This part closes the open heel of a clear polystyrene bottle and is what the whole filter unit stands on.

Taking the bench as zero, the bottle's lower face is at height 11. Its outer radius there is 48.4 mm and its inner radius 46.4 mm, and a 0.3 mm ridge runs round the middle of the face. The base must centre the bottle and form a permanent, tight joint, with no adhesive near the liquid.

Inside the bottle there may be 93 kPa of vacuum. With a full funnel on top, the centre of mass acts as if 170 mm above the bench, and the unit must stay up on a 10° slope. Stay within the bottle's outer radius. The part touches sterile medium and is gamma sterilised. We make 250,000 a year.

The ridge on the bottle calls for ultrasonic welding, so the base is injection moulded in the same polystyrene, with a flat face at height 11 for the ridge to melt into. A lip 1 mm thick and 2 mm high stands inside that face. Its 46.2 mm radius leaves 0.2 mm of play in the bottle.

A flat floor rocks if it warps downward. This one rises 5 mm in the middle and stands on a closed ring, 76.8 mm across its outer edge. That gives atan(38.4/170), about 13°, before it tips.

The wall is 2.4 mm. The raised middle has a radius of about 92 mm, so 93 kPa from below puts it in tension at 0.093 × 92/(2 × 2.4) = 1.8 MPa. Bending where it meets the ring is higher, so a 10 mm blend eases the corner; that spot needs a test. The gate sits on the heel's side, clear of both weld face and standing ring. The crown carries a small pad.

The part in OpenSCAD (millimetres):

```openscad
// Bottle base. A round push-up with a pad in its crown, inside a closed standing ring; the lip locates the bottle on the weld face.

$fn = 192;

SPIGOT_PLAY = 0.2;
BOTTLE_WALL = 2;
FOOT_R = 48.4;
BASE_Z = 11;
HEEL_R = 10;
PUNT_R = 30;
PUNT_H = 5;
PAD_R = 7;
PAD_T = 0.6;
BASE_WALL = 2.4;
BASE_LIP_T = 1;
BASE_LIP_H = 2;
PUNT_BLEND = 10;

lip = FOOT_R - BOTTLE_WALL - SPIGOT_PLAY;
top = BASE_Z + BASE_LIP_H;
pad = PUNT_H - PAD_T;
stand = FOOT_R - HEEL_R;
heel_out = [FOOT_R, HEEL_R];
heel_in = [lip - BASE_LIP_T - 0.1, HEEL_R - 1];

// The push-up is a spherical cap, blended into the flat standing ring.
dome_r = (PUNT_R^2 + PUNT_H^2) / (2 * PUNT_H);
blend_x = sqrt((dome_r + PUNT_BLEND)^2 - (dome_r - PUNT_H + PUNT_BLEND)^2);
blend_a = asin(blend_x / (dome_r + PUNT_BLEND));

function arc(c, r, from, to, steps = 32) =
    [for (i = [0:steps]) let (a = from + (to - from) * i / steps) c + r * [cos(a), sin(a)]];

function reverse(pts) = [for (i = [len(pts) - 1:-1:0]) pts[i]];

// One skin of the wall, from the crown at height z + PUNT_H out to the heel.
function skin(z, heel) =
    let (
        dx = heel[0] - stand,
        dz = heel[1] - z,
        r = (dx^2 + dz^2) / (2 * dz)
    )
    concat(
        arc([0, z + PUNT_H - dome_r], dome_r, 90, 90 - blend_a),
        reverse(arc([blend_x, z + PUNT_BLEND], PUNT_BLEND, 270, 270 - blend_a, 24)
            ) == [] ? [] : [for (i = [1:24])
                let (a = 270 - blend_a + blend_a * i / 24)
                [blend_x, z + PUNT_BLEND] + PUNT_BLEND * [cos(a), sin(a)]],
        arc([stand, z + r], r, -90, atan2(dz - r, dx))
    );

module wall() {
    polygon(concat(
        skin(0, heel_out),
        [
            [FOOT_R, BASE_Z],
            [lip, BASE_Z],
            [lip - 0.2, top],
            [lip - BASE_LIP_T, top]
        ],
        reverse(skin(BASE_WALL, heel_in))
    ));
    polygon([[0, pad], [PAD_R, pad], [PAD_R + 1, pad + 1], [0, pad + 1]]);
}

rotate_extrude()
    wall();
```
